An electronics tray is fixed to the rear cap of a pressure tube and slides in blind; its free end sags on the way and must then find its own way into the front cap and be held there. The tube's bore is 100 mm; the front cap has an 88 mm bore on the same axis, with a 2.5 mm, 45° chamfer at its mouth. When the tray is home, its end flange stands 9 mm from the bottom of that bore, and two M3 screws reach 6 mm out of it, 25 mm each side of the axis. The load is about 5 N, in dry air, with 40 needed a year and repeated service.

A round disc on the tray's end flange has no corners to catch in a round bore, whichever way the tray leans. At 87.4 mm diameter it has 0.3 mm of radial play in the cap, enough to let the air out and still hold the boards steady.

The lead-in decides whether it works blind. Lying on the tube's floor, the disc is (100 - 87.4) / 2 = 6.3 mm low. Its own 5 mm chamfer, the cap's 2.5 mm and the play together catch 7.8 mm, so it rides up by itself.

Thickness is 8 mm: 5 mm of chamfer, 3 mm of full diameter to bear on, and 1 mm left before the bottom of the bore. The two M3 threads go right through and take 6 mm of screw.

I turn it from acetal bar. It slides on anodised aluminium without scoring it, and it insulates if a wire is ever trapped.

The part in FreeCAD (millimetres):

```python
"""Chassis guide."""

import FreeCAD as App
import Part
from FreeCAD import Vector

TRAY_SCREW_X = 25
GUIDE_D, GUIDE_T, GUIDE_LEAD = 87.4, 8, 5  # carries the tray's far end in the front cap; the lead-ins catch 7.8 where it sags 6.3


def section(points):
    """Half section (r, z) of a round piece."""
    corners = [Vector(r, 0, z) for r, z in points]
    return Part.Face(Part.makePolygon(corners + corners[:1]))


def guide_profile():
    """Outside (r, z) of the guide, from its leading face back."""
    return [(GUIDE_D / 2 - GUIDE_LEAD, GUIDE_T), (GUIDE_D / 2, GUIDE_T - GUIDE_LEAD), (GUIDE_D / 2, 0)]


guide = section([(0, GUIDE_T), *guide_profile(), (0, 0)]).revolve(Vector(0, 0, 0), Vector(0, 0, 1), 360)
for x in (TRAY_SCREW_X, -TRAY_SCREW_X):
    guide = guide.cut(Part.makeCylinder(3 / 2, GUIDE_T + 2, Vector(x, 0, -1)))

result = guide
Part.show(result)
```
